Each slot of a 24 V motor's stator needs a lining between the steel and the copper. Sizes are from the motor axis.

The slot lies between two parallel-sided teeth, 4.8 wide and 30° apart. The undersides of the tooth tips are 21.7 out. The floor is two flats, 32.5 out, each square to its neighbouring tooth. Corners are R0.5, and the slot opens to the bore by 2.5. The core is 50 ±0.25 long, and a plastic end piece 1.3 thick with the same slot shape lies on each end.

Coils of 1.0 mm enamelled wire are pulled tight round the teeth. They are laid by a 1.9 mm needle that enters through the opening and needs all the room it can get. The winding runs at about 115 °C. There are twelve slots to a motor, so 120,000 pieces a year.

At 24 V the danger is a sharp steel edge cutting the enamel, not the voltage itself. A thin, tough sheet is enough, and it leaves the room to copper and needle. I use polyester laminate 0.25 mm thick, of a grade suited to the winding's heat, cut from strip and folded hot over a form.

One piece follows both tooth sides and the two flats of the floor. At the top it turns in under the tooth tips with lips 1.6 mm wide. They cover the steel there and stop about 0.5 mm short of the slot opening, so the needle does not catch them. The length is 51 mm, which puts 0.5 mm into each end piece and covers the core's edges even when the core is at its longest. The coils then trap the liner, so it needs no adhesive.

CAD program (CadQuery, mm):

```python
"""Slot liner."""

from math import cos, hypot, radians, sin, tan
import cadquery as cq

SLOTS = 12
SHEET = 0.5
SHEETS = 100
STACK = SHEET * SHEETS
TOOTH_W = 4.8
TOOTH_TIP = 21.7
SLOT_FLOOR = 32.5
LINER_T, LINER_R, LINER_PROUD, LINER_LIP = 0.25, 0.3, 0.5, 1.6


def polar(r, angle):
    return r * cos(radians(angle)), r * sin(radians(angle))


def swung(point, angle):
    (x, y), (c, s) = point, polar(1, angle)
    return x * c - y * s, x * s + y * c


def lean(height, draft):
    return height * tan(radians(draft))


HALF_PITCH = 180 / SLOTS


def slot_wall(start, inset=0):
    """The wall of the slot that lies along x, from start under one tooth's tip to the middle of its floor."""
    tip, side, floor = TOOTH_TIP + inset, TOOTH_W / 2 + inset, SLOT_FLOOR - inset
    corners = [(tip, start), (tip, side), (floor, side), (floor, lean(floor, HALF_PITCH))]
    return [swung(p, -HALF_PITCH) for p in corners]


def liner_corners(inset=0):
    half = slot_wall(TOOTH_W / 2 + LINER_LIP, inset)
    return half + [(x, -y) for x, y in half[-2::-1]]


def at_bends(corners):
    """Picks the edges that stand on the corners, the two free ends left out."""
    return lambda e: any(hypot(e.Center().x - x, e.Center().y - y) < 1e-3 for x, y in corners[1:-1])


outside = liner_corners()
inside = liner_corners(LINER_T)

liner = (
    cq.Workplane("XY")
    .polyline(outside + inside[::-1])
    .close()
    .extrude(STACK + 2 * LINER_PROUD)
    .edges("|Z")
    .filter(at_bends(outside))
    .fillet(LINER_R + LINER_T)
    .edges("|Z")
    .filter(at_bends(inside))
    .fillet(LINER_R)
)

result = liner
```
